Between a ball screw's bearing block and its servo motor we need a part that holds the motor in line and houses the coupling. Distances are from the block's face, heights from the screw's axis. The block has M3 threads at ±9 across, heights −26 and −18, two 3 mm dowels standing out 4 mm at ±21.5, height −5, and a 29 mm square bearing plate reaching 6.3 mm out with its screws. The 7 mm screw end reaches 22.5. A 20 mm coupling spans 13.5 to 39.5, with 8.5 mm hubs whose clamp screws are tightened from above. The motor weighs 0.53 kg and gives 0.96 N m at peak: 30 x 2.5 mm pilot, M4 on a 46 mm circle, 8 x 25 mm shaft. A lid closes the top, screwed down with M3 at 22, ±18.5 across. The machine's bed lies at −33. Volume is 1,000 a year.

The motor's face goes at 50 mm. Its shaft then ends 2.5 mm short of the screw and fills the coupling's far hub.

I mill the housing in one piece from 6061-T6 bar: a 10 mm foot, a 9 mm motor plate 44 mm square, and a trough between them. The trough is open above, so a key reaches the clamp screws. It is 30 mm wide with its floor 11.5 mm below the axis, 1.5 mm under the coupling. At the foot it drops to 15 mm for the first 7.5 mm, to clear the bearing plate.

The dowels and the 30 H7 pilot bore, 3 mm deep, set the motor on the screw's axis. Two 4 mm holes through the motor plate let a driver reach the upper foot screws, and the lower ones are reached beneath it. The trough's sides are 7 mm thick, which leaves metal for the lid's threads. All four M4 holes are tapped.

The part in CadQuery (millimetres):

```python
"""Coupling housing. x runs from the block's face toward the motor; z is height above the machine's bed, with the screw's axis at AXIS_Z."""

import cadquery as cq

AXIS_Z = 33
PITCH = {2.5: 0.45, 3: 0.5, 4: 0.7, 5: 0.8}
TAP_DRILL = {2.5: 2.05, 3: 2.5, 4: 3.3, 5: 4.2}
CLEAR = {2.5: 2.9, 3: 3.4, 4: 4.5}
THREAD = 7  # usual depth of a blind thread
DOWEL_FREE = 3.02
DOWEL_HOLE = 4.5
LEAD_IN = 0.5
BASE_W = 52
END_Y = 21.5
BLOCK_R = 1
HOUSING_L = 50
HOUSING_W = 44
FOOT_T, FOOT_LOW, SPLIT_Z, BELLY_Z, PLATE_T, PLATE_R = 10, 3, 35, 19, 9, 1.5
TROUGH_Y, TROUGH_Z, TROUGH_R, WELL_L, WELL_Z = 15, 21.5, 5, 7.5, 18
FOOT_HOLES = [(y, z) for y in (-9, 9) for z in (7, 15)]
FOOT_DOWELS = [(s * END_Y, 28) for s in (-1, 1)]
ACCESS_D, PASSAGE_D = 4, 22  # for the driver and for the coupling
LID_SCREW_X = 22
LID_SCREW_Y = 18.5
MOTOR_PCD = 46
PILOT_D = 30
PILOT_SEAT = 3
MOTOR_HOLES = [(y * MOTOR_PCD / 8**0.5, z * MOTOR_PCD / 8**0.5) for y, z in ((1, 1), (-1, -1), (1, -1), (-1, 1))]


def turned(*points):
    """A solid about Z from (radius, z) points."""
    return cq.Workplane("XZ").polyline(points).close().revolve(360, (0, 0, 0), (0, 1, 0))


def point(d):
    """Length of a 118 degree drill point."""
    return 0.3 * d


def drill_depth(m, thread):
    return thread + 2 * PITCH[m]


def tapped(m, thread):
    r, deep = TAP_DRILL[m] / 2, drill_depth(m, thread)
    return turned((0, 0), (m / 2, 0), (m / 2, -thread), (r, -thread), (r, -deep), (0, -deep - point(2 * r)))


def reamed(d, depth, past=0.6):
    r = (round(d, 1) - 0.2) / 2
    return turned((0, 0), (d / 2 + 0.3, 0), (d / 2, -0.3), (d / 2, -depth), (r, -depth), (r, -depth - past), (0, -depth - past - point(2 * r)))


plate_x = HOUSING_L - PLATE_T
foot = (
    cq.Workplane("YZ", origin=(0, 0, (FOOT_LOW + SPLIT_Z) / 2))
    .rect(BASE_W, SPLIT_Z - FOOT_LOW)
    .extrude(FOOT_T)
    .edges("|X")
    .fillet(BLOCK_R)
)
belly = cq.Workplane("XY", origin=(FOOT_T, 0, BELLY_Z)).box(
    plate_x - FOOT_T, HOUSING_W, SPLIT_Z - BELLY_Z, centered=(False, True, False)
)
plate = (
    cq.Workplane("YZ", origin=(plate_x, 0, AXIS_Z))
    .rect(HOUSING_W, HOUSING_W)
    .extrude(PLATE_T)
    .edges("|X")
    .fillet(PLATE_R)
)
housing = foot.union(belly).union(plate)

for length, floor in ((plate_x, TROUGH_Z), (WELL_L, WELL_Z)):  # room for the coupling, and for the bearing plate
    housing = housing.cut(
        cq.Workplane("XY", origin=(0, 0, floor))
        .rect(2 * length, 2 * TROUGH_Y)
        .extrude(SPLIT_Z - floor)
        .edges("|Z")
        .fillet(TROUGH_R)
    )

# 30 H7 for the motor's pilot
housing = (
    housing.faces(">X")
    .workplane(origin=(HOUSING_L, 0, AXIS_Z))
    .circle(PILOT_D / 2)
    .cutBlind(-PILOT_SEAT)
    .faces(">X")
    .edges(cq.selectors.RadiusNthSelector(-1))
    .chamfer(LEAD_IN)
)
housing = housing.cut(
    cq.Workplane("YZ", origin=(HOUSING_L, 0, AXIS_Z)).circle(PASSAGE_D / 2).extrude(-(PLATE_T + 1))
)

# M4 on the motor's 46 circle
housing = housing.faces(">X").workplane(origin=(HOUSING_L, 0, AXIS_Z)).pushPoints(MOTOR_HOLES).hole(4, PLATE_T)
housing = housing.faces(">X").workplane(origin=(HOUSING_L, 0, 0)).pushPoints(FOOT_HOLES[1::2]).hole(ACCESS_D, PLATE_T)
housing = housing.faces("<X").workplane(origin=(0, 0, 0)).pushPoints(FOOT_HOLES).hole(CLEAR[3], FOOT_T)

for y, z in FOOT_DOWELS:
    housing = housing.cut(reamed(DOWEL_FREE, DOWEL_HOLE).rotate((0, 0, 0), (0, 1, 0), -90).translate((0, y, z)))
for s in (-1, 1):
    housing = housing.cut(tapped(3, THREAD).translate((LID_SCREW_X, s * LID_SCREW_Y, SPLIT_Z)))

result = housing
```
